Design the rotor shaft of an 11 kW servo motor; it is also the output. Stations run rearward from the shoulder of the output end.
- Output: 38 k6, 80 long, no key, M12 centre thread. 3,200 N radial at its middle; 300 N m peak.
- Front bearing: bore 40, from 12 to 35, held in front by a 1.75 mm circlip.
- Brake hub: bore 40, from 36 to 90, key 12 x 8 x 50, with a 1 mm shim on each side.
- Rotor core: bore 50, from 140 to 380, shrunk on. It is skimmed on this shaft, to run with a 0.4 mm air gap.
- Rear bearing: bore 40, from 399 to 417.
- Encoder stub at the rear end: male taper 9.25, 1 : 10, drawn in by a central M5 screw.
- 1,000 a year.

A 0.4 mm air gap leaves little room for runout. The shaft is therefore one piece, 498 mm long, turned from C45, with every seat ground on the same two centres. The core is later skimmed with the shaft running on its finished journals, so it is true to the bearings.

The circlip groove, 37.5 mm across, is the weakest section. The radial load acts 52 mm away and gives 166 N m, or 32 MPa of bending; 300 N m adds 29 MPa of torsion. Both are low for C45.

Diameters rise from each end toward the core, so each part slides over smaller steps. The journals are 40.016 mm, the front one running on under the brake hub to a shoulder at 91. A 56 mm collar stops the core at 140. The core's seat is 50.08 mm: 300 N m needs only about 3 MPa of grip over the 238 mm behind its relief groove. The rear end has a 60° centre, then the encoder's taper, then the M5 thread.

A grinding wheel can't leave sharp corners where the seats meet their shoulders at 91 and 140. A corner radius of 0.5 mm would hold the shim, bored 40.1 mm, 0.3 mm off its shoulder, and the core's square edge up to 0.5 mm, so a relief groove 2 mm wide and 0.3 mm deep is turned into the seat at the foot of both. The shim lies wholly over its groove and can sit 0.34 mm off centre, but still bears on the shoulder all round.

CAD program (build123d, mm):

```python
"""Shaft."""

import math
from build123d import *

PITCH = {3: 0.5, 4: 0.7, 5: 0.8, 6: 1, 8: 1.25, 12: 1.75}
LEAD_IN = 0.5
SHEET, SHEETS = 0.5, 480
CORE_Z, CORE_L = 140, SHEETS * SHEET
ROTOR_BORE = 50
BEARING_BORE = 40
BEARING_W = 23
REAR_BEARING_W = 18
FRONT_BEARING_Z, REAR_BEARING_Z = 12, 399
JOURNAL_D = BEARING_BORE + 0.016
CLIP_T, CLIP_GROOVE_D, CLIP_GROOVE_W = 1.75, 37.5, 1.85  # DIN 471, 40 x 1.75
SHIM_T = 1
BRAKE_L = 36
BRAKE_PILOT = 2
BRAKE_Z = FRONT_BEARING_Z + BEARING_W + BRAKE_PILOT
ARMATURE_T = 8
BRAKE_GAP = 0.4
BRAKE_SPRING_T = 0.8
BRAKE_HUB_T = 7.8
ARMATURE_Z = BRAKE_Z + BRAKE_L
BRAKE_SPRING_Z = ARMATURE_Z + ARMATURE_T + BRAKE_GAP
BRAKE_END_Z = BRAKE_SPRING_Z + BRAKE_SPRING_T + BRAKE_HUB_T
KEY_W = 12
KEY_H = 8
KEY_L = 50
KEYWAY_DEEP = 5
KEY_Z = 63
SHAFT_END_D, SHAFT_END_L, SHAFT_CHAMFER = 38 + 0.01, 80, 1  # the middle of k6
CENTRE_CONE_D, CENTRE_D, CENTRE_DEEP, CENTRE_THREAD = 18.1, 13, 9.5, 28
SHAFT_BODY_D, COLLAR_D, COLLAR_L, CORE_PRESS = 48, 56, 10, 0.08
RELIEF_W, RELIEF_DEEP = 2, 0.3  # where the grinding wheel runs out at a shoulder
SHAFT_REAR_Z = REAR_BEARING_Z + REAR_BEARING_W + 1
TAPER_D, TAPER, TAPER_MOUTH, TAPER_PILOT_D, TAPER_PILOT_DEEP, TAPER_TAP_DEEP = 9.25, 0.1, 13, 8, 16, 24
DOWN = (Align.CENTER, Align.CENTER, Align.MAX)
CUT = Mode.SUBTRACT


def slope(degrees):
    return math.tan(math.radians(degrees))


def core_d(thread):
    """The tap drill, to a tenth."""
    return math.floor((thread - PITCH[thread]) * 10 + 0.51) / 10 if thread != 12 else 10.2


def drilled_depth(thread, deep):
    return deep + 3 * PITCH[thread]


def tap_hole(thread, deep):
    """A blind tapped hole at each current location, along its -z."""
    Cylinder(thread / 2, deep, align=DOWN, mode=CUT)
    Cylinder(core_d(thread) / 2, drilled_depth(thread, deep), align=DOWN, mode=CUT)


def half_section(points, rounded=(), radius=0):
    """A section (radius, z) to revolve; the corners listed in rounded get the radius."""
    with BuildSketch(Plane.XZ) as section:
        with BuildLine():
            Polyline(*points, close=True)
        make_face()
        if rounded:
            fillet([v for v in section.vertices() if any(math.dist((v.X, v.Y), p) < 1e-6 for p in rounded)], radius)
    return section.sketch


def ring(outer, inner, high, z=0, mode=Mode.ADD):
    revolve(half_section([(inner / 2, z), (outer / 2, z), (outer / 2, z + high), (inner / 2, z + high)]), Axis.Z, mode=mode)


def shaft_steps():
    """Diameter and end of each step, from the drive end."""
    return [(SHAFT_END_D, 0), (JOURNAL_D, BRAKE_END_Z + SHIM_T), (SHAFT_BODY_D, CORE_Z - COLLAR_L), (COLLAR_D, CORE_Z), (ROTOR_BORE + CORE_PRESS, CORE_Z + CORE_L + 2),
            (SHAFT_BODY_D, REAR_BEARING_Z), (JOURNAL_D, SHAFT_REAR_Z)]


def taper_start():
    """How far behind the shaft's end the centre's cone meets the encoder's taper."""
    return (TAPER_MOUTH - TAPER_D) / 2 / slope(30)


def edge_break(d, beside):
    """The chamfer on a step's outer corner."""
    return 0.3 if abs(d - beside) < 3 else LEAD_IN if beside else SHAFT_CHAMFER


def stepped_section(start, steps):
    """The half section of a stepped shaft."""
    points = [(0, start)]
    for (d, z), (following, _) in zip([(0, start), *steps], [*steps, (0, 0)]):
        c = edge_break(max(d, following), min(d, following))
        points += [(d / 2, z)] * bool(d) + [(following / 2 - c, z), (following / 2, z + c)] if following > d else [(d / 2, z - c), (d / 2 - c, z), (following / 2, z)]
    return half_section(points)


front = -SHAFT_END_L
with BuildPart() as shaft:
    revolve(stepped_section(front, shaft_steps()), Axis.Z)
    ring(COLLAR_D, CLIP_GROOVE_D, CLIP_GROOVE_W, FRONT_BEARING_Z - CLIP_T, CUT)
    # grinding reliefs, at the shoulders of the brake hub's shim and of the core
    ring(COLLAR_D, JOURNAL_D - 2 * RELIEF_DEEP, RELIEF_W, BRAKE_END_Z + SHIM_T - RELIEF_W, CUT)
    ring(COLLAR_D, ROTOR_BORE + CORE_PRESS - 2 * RELIEF_DEEP, RELIEF_W, CORE_Z, CUT)
    with Locations(Location((0, 0, front), (180, 0, 0))):
        Cone(0, CENTRE_CONE_D / 2, CENTRE_CONE_D / 2 / slope(30), align=DOWN, mode=CUT)
        Cylinder(CENTRE_D / 2, CENTRE_DEEP, align=DOWN, mode=CUT)
        tap_hole(12, CENTRE_THREAD)
    with Locations((0, 0, SHAFT_REAR_Z)):  # for the encoder
        Cone(0, TAPER_MOUTH / 2, TAPER_MOUTH / 2 / slope(30), align=DOWN, mode=CUT)
        with Locations((0, 0, -taper_start())):
            Cone(TAPER_PILOT_D / 2, TAPER_D / 2, (TAPER_D - TAPER_PILOT_D) / TAPER, align=DOWN, mode=CUT)
        Cylinder(TAPER_PILOT_D / 2, TAPER_PILOT_DEEP, align=DOWN, mode=CUT)
        tap_hole(5, TAPER_TAP_DEEP)
    with BuildSketch(Plane.ZX.offset(BEARING_BORE / 2 - KEYWAY_DEEP)):  # for the brake hub
        with Locations((KEY_Z, 0)):
            SlotOverall(KEY_L, KEY_W)
    extrude(amount=KEY_H, mode=CUT)

result = shaft.part
```
